- Feeds cleaning air from a fixed cylinder floor into a moving piston rod.
- Datum: cylinder floor, forward positive.
- Floor: reamed 7 mm hole on the axis. The air drilling crosses it from 5 mm below the floor downward and must stay open.
- Piston rod: 8 mm socket, open to the rear. With the piston at home its mouth stands 0.5 mm and its bottom 19 mm from the floor. The rod moves 10.5 mm forward, and the joint must stay tight over the whole stroke.
- Air: 6 bar. It reaches both ends of the lance, so little force is left along it.
- No turning; one stroke out and back at each tool change.
- Must stay fixed in the floor without service access.
- 300 a year.

This is a small tube with one seal, turned complete from C360 brass, which also slides well in a steel rod.

The stroke sets the length. At full travel the rod's mouth is 11 mm from the floor, so the O-ring groove lies at 13 to 15 mm, still inside. The tip ends at 17 mm, 2 mm short of the socket's bottom when the piston is home.

The body is 7.9 mm across in the 8 mm socket. The groove floor of 5.5 mm squeezes a 1.5 mm ring by 17%, and a 0.5 mm chamfer leads the tip in.

The foot is 6.96 mm across and 5 mm long, all that fits before the air drilling. It is bonded with retaining compound, and the step above it rests on the floor. A 3 mm bore carries the air.

The model, in build123d:

```python
"""Air lance. Its z starts at the tip and runs rearward: the cylinder floor is at 17, the foot's end at 22."""

from build123d import *

LANCE_D = 8
FLOOR_AT = 299
LANCE_AT = FLOOR_AT - 17


def groove(d, floor, z, width):
    return [(d, z), (floor, z), (floor, z + width), (d, z + width)]


def turned(outside, inside, mode=Mode.ADD):
    """Revolves two rows of corners, each (diameter, z) or (diameter, z, chamfer), front to rear; a negative chamfer is a radius."""
    corners = outside + inside[::-1]
    with BuildSketch(Plane.XZ) as section:
        Polygon(*[(d / 2, z) for d, z, *_ in corners], align=None)
        for d, z, *size in corners:
            if size:
                blunt = chamfer if size[0] > 0 else fillet
                blunt(section.vertices().sort_by_distance((d / 2, z))[0], abs(size[0]))
    revolve(section.sketch, Axis.Z, mode=mode)


LANCE_L, LANCE_BORE, LANCE_SEAL, LANCE_SEAT = FLOOR_AT - LANCE_AT, 3, 2, 6.96

d = LANCE_D - 0.1
with BuildPart() as lance:
    turned([(d, 0, 0.5), *groove(d, 5.5, LANCE_SEAL, 2), (d, LANCE_L), (LANCE_SEAT, LANCE_L), (LANCE_SEAT, LANCE_L + 5, 0.3)],
           [(LANCE_BORE, 0), (LANCE_BORE, LANCE_L + 5)])

result = lance.part
```
